The door of an electrical cabinet closes on a foam gasket. Along the left and right sides, the cabinet's shell has folded lips for it to press on. Along the top and bottom there is nothing yet, and this part has to supply the seat.

Datum: the shell's upper (or lower) edge, in the plane of the lips' front.

- The lips are 30 mm wide and 2 mm thick, with 740 mm between them.
- The gasket runs from 7 to 22 mm in from the datum edge, and is squeezed from 6 to 4 mm.
- Its seat must carry on from lip to lip without a step or gap.
- The cabinet's roof (or floor) closes the shell at the datum edge.
- Wood dust outside; painted with the cabinet.
- Two a cabinet, 20 a year.

The gasket needs a flat strip and nothing more, so this is a plain laser-cut blank of DC01 sheet, the usual grade for painted cabinets.

It is 740 mm long and fills the space between the lips. At 2 mm it is as thick as they are, so front and back both lie flush and the joint can be welded and dressed without a step under the foam.

The height is 30 mm. The gasket ends 22 mm from the edge, which leaves 8 mm for a door that hangs a little low or a gasket that is stuck on crooked. It also matches the lips' width, so the opening has even borders. The outer long edge is welded to the roof or floor, which keeps the strip from bowing under the gasket.

The part in build123d (millimetres):

```python
"""Cabinet sill. Closes the gasket's seat between the lips.

x runs along the strip, z up, and its front faces +y. The origin is the middle of the front face, 15 from the shell's edge.
"""

from types import SimpleNamespace as Sizes
from build123d import *

def pair(distance, middle=0):
    return (middle - distance / 2, middle + distance / 2)


def grid(us, vs):
    return [(u, v) for u in us for v in vs]


def shifted(points, du, dv):
    return [(u + du, v + dv) for u, v in points]


cabinet = Sizes(x=-200, z=1340, w=800, h=1400, d=300, t=2, lip=30, spacer=20, spacer_d=20, spacer_t=4, plate_x=(-230, 370), plate_z=(-520, 560), plate_t=3,
                bolts=grid((-205, 345), (-470, 500)), fan=150, fan_hole=125, fan_screws=grid(pair(137), pair(137)),
                fans=((-200, -500), (200, 500)), isolator=(150, -300), earth=(200, -600), cover_earth=(280, -600), shell_earth=(60, -600), glands=[(250, 150), (310, 150)],
                inlet=(140, 150), inlet_d=50, inlet_screws=grid(pair(60), pair(60)))
PLANES = {"x": Plane.YZ, "y": Plane.XZ, "z": Plane.XY}
WAYS = {"+x": (1, 0, 0), "-x": (-1, 0, 0), "+y": (0, 1, 0), "-y": (0, -1, 0), "+z": (0, 0, 1), "-z": (0, 0, -1)}
MIDDLE = ((0, 0),)


def ends(reach):
    return sorted(reach) if isinstance(reach, (tuple, list)) else pair(reach)


def pull(sketch, axis, reach, mode=Mode.ADD):
    a, b = ends(reach)
    extrude(PLANES[axis].offset(-a if axis == "y" else a) * sketch, amount=b - a, dir=WAYS["+" + axis], mode=mode)


def slab(axis, reach, u, v, r=0, at=MIDDLE, mode=Mode.ADD):
    """Rectangles with corners of radius r, pulled along the axis."""
    (u0, u1), (v0, v1) = ends(u), ends(v)
    with BuildSketch(mode=Mode.PRIVATE) as sketch:
        with Locations(*shifted(at, (u0 + u1) / 2, (v0 + v1) / 2)):
            RectangleRounded(u1 - u0, v1 - v0, r) if r else Rectangle(u1 - u0, v1 - v0)
    pull(sketch.sketch, axis, reach, mode)


def block(x, y, z, mode=Mode.ADD):
    slab("z", z, x, y, mode=mode)


with BuildPart() as part:
    block(cabinet.w - 2 * cabinet.lip, (-cabinet.t, 0), cabinet.lip)

result = part.part
```
